Under each front corner of a rail shuttle a small wheel follows the track on a sprung arm, which is the part wanted here, 120 a year. Measured from the chassis's upright end plate and the floor, the wheel's 20 mm pin is 51 mm out and 47.5 mm up, and the arm's 10 mm pivot pin is 14 mm out and 28 mm up; it turns in two flanged bushes, 12 mm outside with 1 mm flanges, between lugs 47.4 mm apart. A coil spring, 20 mm outside and 34 mm long as fitted, pushes from the plate with 280 N, 68 mm up. The wheel's inner face is 32.5 mm outboard of the lugs' middle, its load reaches 430 N, and the arm must swing 5 degrees each way and then stop against the plate.

The spring acts 40 mm above the pivot and the wheel stands 37 mm in front of it, so the wheel is pressed down with 280 × 40 / 37 = 303 N. At such loads aluminium is enough, and it mills quickly from a block.

The arm is 45 mm thick. With the two bush flanges that makes 47 mm, and leaves 0.2 mm of play at each lug. The long 20 mm bore also steadies the pin, whose wheel hangs to one side.

The arm's back stands only about 3.5 mm from the plate at the spring, so the spring sits in a pocket 22 mm wide and about 30 mm deep. The back itself forms the stops: a heel below the pivot meets the plate when the wheel drops 5 degrees, and a 10 mm land at the top meets it when the wheel rises 5 degrees. No separate stop is needed. Pin and pivot bores are cut in one set-up, so they stay parallel.

The model, in FreeCAD:

```python
"""Wheel bracket. About the wheel's pin; the end plate lies toward +x. Its heel stops the wheel's fall, and the top of its back the wheel's rise."""

import math
import FreeCAD as App
import Part
from FreeCAD import Vector

BODY_L = 1400
CORNER_X = 751
CORNER_D = 95
DRUM_D = 70
DRUM_W = 45
PIN_D = 20
DRUM_Z = CORNER_D / 2
PIVOT_AT = (14, 28)
SWING = 5
PIVOT_BUSH = (12, 10)
WHEEL_SPRING = (20, 3, 34)
SPRING_Z = 68
SPRING_POCKET = 22

DRUM_REACH, HEEL_Z, STOP_LAND = CORNER_X - BODY_L / 2, (17, 20), 10
DRUM_PIVOT, SPRING_FLOOR = (DRUM_REACH - PIVOT_AT[0], PIVOT_AT[1] - DRUM_Z), (DRUM_REACH - WHEEL_SPRING[2], SPRING_Z - DRUM_Z)


def on_stop(y, swing):
    """The point of the bracket's back, at that height over the wheel's axis, which meets the end plate at that swing."""
    angle = math.radians(swing)
    return (DRUM_PIVOT[0] + (PIVOT_AT[0] - (y - DRUM_PIVOT[1]) * math.sin(angle)) / math.cos(angle), y)


r = DRUM_D / 2
heel = [on_stop(z - DRUM_Z, -SWING) for z in HEEL_Z]
points = [(0, -r), (DRUM_REACH - 6, -r), *heel, on_stop(r - STOP_LAND, SWING), on_stop(r, SWING), (0, r)]
back = Part.makePolygon([Vector(x, y, -DRUM_W / 2) for x, y in points])
front = Part.Arc(Vector(0, r, -DRUM_W / 2), Vector(-r, 0, -DRUM_W / 2), Vector(0, -r, -DRUM_W / 2)).toShape()
bracket = Part.Face(Part.Wire(back.Edges + [front])).extrude(Vector(0, 0, DRUM_W))

pin_hole = Part.makeCylinder(PIN_D / 2, DRUM_W, Vector(0, 0, -DRUM_W / 2))
countersink = Part.makeCone(PIN_D / 2, PIN_D / 2 + 0.5, 0.5, Vector(0, 0, DRUM_W / 2 - 0.5))
pivot_hole = Part.makeCylinder(PIVOT_BUSH[0] / 2, DRUM_W, Vector(*DRUM_PIVOT, -DRUM_W / 2))
spring_pocket = Part.makeCylinder(SPRING_POCKET / 2, WHEEL_SPRING[2], Vector(*SPRING_FLOOR, 0), Vector(1, 0, 0))
for hole in (pin_hole, countersink, pivot_hole, spring_pocket):
    bracket = bracket.cut(hole)

result = bracket
Part.show(result)
```
